Please design the piece that ties a window frame to a masonry wall. There are six to a window, so 360,000 a year.

The frame's back is a channel, open at both ends of each member. It is 41.2 mm wide inside, narrowing to 37.6 mm between two lips. From the lips' inner faces to the channel's floor is 1.66 mm. The piece goes in from an end, is pushed to its place along the member and must stay there in transport without a fastener.

On site the gap to the wall is 5 to 10 mm. The fitter bends the piece out by hand, fixes it with 6 mm nail plugs and buries it in mortar or foam. Wind pulls the frame straight out of the wall, across the piece's width, with up to 75 N on each. The mortar is damp for days.

A flat strip suits this: it bends easily one way and is stiff the other way, where the wind pulls. It is galvanised steel, 0.76 mm thick, pierced, dimpled and blanked in a progressive die, which 360,000 a year pays for.

The head is 40.8 mm wide, so it slides in the channel and laps each lip by 1.6 mm. A dimple 1.1 mm high makes it 1.86 mm thick in a 1.66 mm space. That 0.2 mm of spring holds it in place; the grip is to be tested.

The tail is 25 mm wide, and the whole piece is 100 mm long. Bending it square across takes about 25 x 0.76² / 4 x 200 = 720 N mm, or 9 N at 80 mm. Two 6.5 mm holes give the fitter a choice of place.

Left along the member, the tail would keep both holes behind the 44 mm deep frame, 22 mm from its face in a gap of 5 to 10 mm, out of reach of drill and hammer. So the fitting instructions ask for a fold. Before the frame is set, the fitter folds the tail over at 45 degrees, on a line that crosses its middle 12.5 mm from the head, and leaves the fold 2 mm open to clear the lip. This line is 35 mm long and takes 35 x 0.76² / 4 x 200 = 1010 N mm, or 21 N at the 48 mm to the tail's end. A tail that is only lifted would bend at the head first, at 9 N, so he holds the edge of a 30 mm chisel down on the line until the tail stands upright; let go sooner, it would still bend at the head. The tail then runs toward the room, with its holes about 15 and 35 mm past the frame's face. The wind pulls it lengthwise. Edgewise that leaves 75 x 12.5 / 79 = 12 MPa at the head, and the step of up to 12 mm to the wall bends it flat with 75 x 12 / 2 = 450 N mm, below the 720 at which it gives way.

CAD program (OpenSCAD, mm):

```openscad
// Anchor.

$fn = 96;

DEPTH = 44;
WALL = 1.4;
ANCHOR_T = 0.76;
ANCHOR_L = 100;
ANCHOR_W = 25;
ANCHOR_HEAD = 20;
ANCHOR_R = 2;
ANCHOR_HOLES = [60, 80];
ANCHOR_HOLE = 6.5;
DIMPLE_D = 4;
DIMPLE_H = 1.1;
eps = 0.01;

module anchor_blank() {
    tail = ANCHOR_L - ANCHOR_HEAD / 2;
    linear_extrude(ANCHOR_T)
        difference() {
            // rounds the outer and the inner corners alike
            offset(r = ANCHOR_R) offset(r = -2 * ANCHOR_R) offset(delta = ANCHOR_R)
                union() {
                    square([ANCHOR_HEAD, DEPTH - 2 * WALL - 0.4], center = true);
                    translate([0, -ANCHOR_W / 2]) square([tail, ANCHOR_W]);
                }
            for (x = ANCHOR_HOLES)
                translate([x, 0]) circle(d = ANCHOR_HOLE);
        }
}

// The 45 degree flank runs on below z = 0 by eps
module dimple() {
    translate([0, 0, -eps])
        cylinder(r1 = DIMPLE_D / 2 + DIMPLE_H + eps, r2 = DIMPLE_D / 2, h = DIMPLE_H + eps);
}

// Its head is pressed along a member's back and grips by its dimple; before the frame is set, the fitter folds the tail
// over at 45 degrees, across the lip and toward the room, where drill and hammer reach its holes
module anchor() {
    difference() {
        union() {
            anchor_blank();
            translate([0, 0, ANCHOR_T]) dimple();
        }
        dimple();
    }
}

anchor();
```
